Cables inside a robot arm are gripped in a split rubber block, and this part holds the block down. It is used twice in each arm, so 600 a year.

The datum is the centre of a flat pad, at least 80 mm long and 24 mm wide. Two M5 threads lie 31 mm either side of the centre along the pad's length. The rubber block sits on the pad between them. It is 36 mm wide, 16 mm long in the direction of the cables, and 21 mm high when free. It grips properly when squeezed to 19 mm.

The cables cross the pad's width. They tug gently along their length as the arm moves, several times a minute for years. Nothing may chafe them. The clamp is fitted from above with a short hexagon key, and the surroundings are dry, with some welding dust.

Squeezing the block from 21 to 19 mm is the whole job, so the saddle's inside height sets the grip: 19 mm from the pad, and 36 mm between the legs. Once both feet lie flat the squeeze is right, without measuring.

The saddle is steel DC01 sheet, 1.5 mm thick and 16 mm wide, the same as the block's length. This soft steel takes the inside bend radius of 1.5 mm without cracking. Four bends make the hat shape. A moulded clamp would need a tool, which 600 a year hardly repay.

The feet bring the length to 76 mm, inside the 80 mm pad. Holes of 5.5 mm lie 31 mm from the centre. An M5 head of 8.5 mm there stays almost 6 mm clear of the bend, so a key goes straight down. The blank is laser cut, then tumbled to take off the edges near the cables, and painted.

The part in CadQuery (millimetres):

```python
"""Harness clamp."""

import cadquery as cq

CLEARANCE = {3: 3.4, 4: 4.5, 5: 5.5, 6: 6.6, 8: 9, 10: 11, 12: 13.5, 16: 18}

CLAMP_PITCH = 62
CLAMP_WIDTH, CLAMP_SHEET, CLAMP_SPAN, CLAMP_RISE, CLAMP_LENGTH, CLAMP_BEND = 16, 1.5, 36, 19, 76, 1.5  # harness saddle

middle, wall = CLAMP_SHEET / 2, (CLAMP_SPAN + CLAMP_SHEET) / 2
under = [(CLAMP_LENGTH / 2, 0), (wall - middle, 0), (wall - middle, CLAMP_RISE)]
over = [(CLAMP_LENGTH / 2, CLAMP_SHEET), (wall + middle, CLAMP_SHEET), (wall + middle, CLAMP_RISE + CLAMP_SHEET)]


def is_bend(edge, inside):
    """Whether an edge is a corner of the saddle, on the inside or the outside of its bend."""
    c = edge.Center()
    return abs(c.x) < wall + CLAMP_SHEET and (middle < c.z < CLAMP_RISE + middle) == inside


clamp = (
    cq.Workplane("XZ")
    .polyline(under + [(-x, z) for x, z in under[::-1]] + [(-x, z) for x, z in over] + over[::-1])
    .close()
    .extrude(CLAMP_WIDTH / 2, both=True)
)
clamp = clamp.edges("|Y").filter(lambda e: is_bend(e, True)).fillet(CLAMP_BEND)
clamp = clamp.edges("|Y").filter(lambda e: is_bend(e, False)).fillet(CLAMP_BEND + CLAMP_SHEET)
clamp = (
    clamp.copyWorkplane(cq.Workplane("XY", origin=(0, 0, CLAMP_SHEET)))
    .rarray(CLAMP_PITCH, 1, 2, 1)
    .hole(CLEARANCE[5], CLAMP_SHEET)
)

result = clamp
```
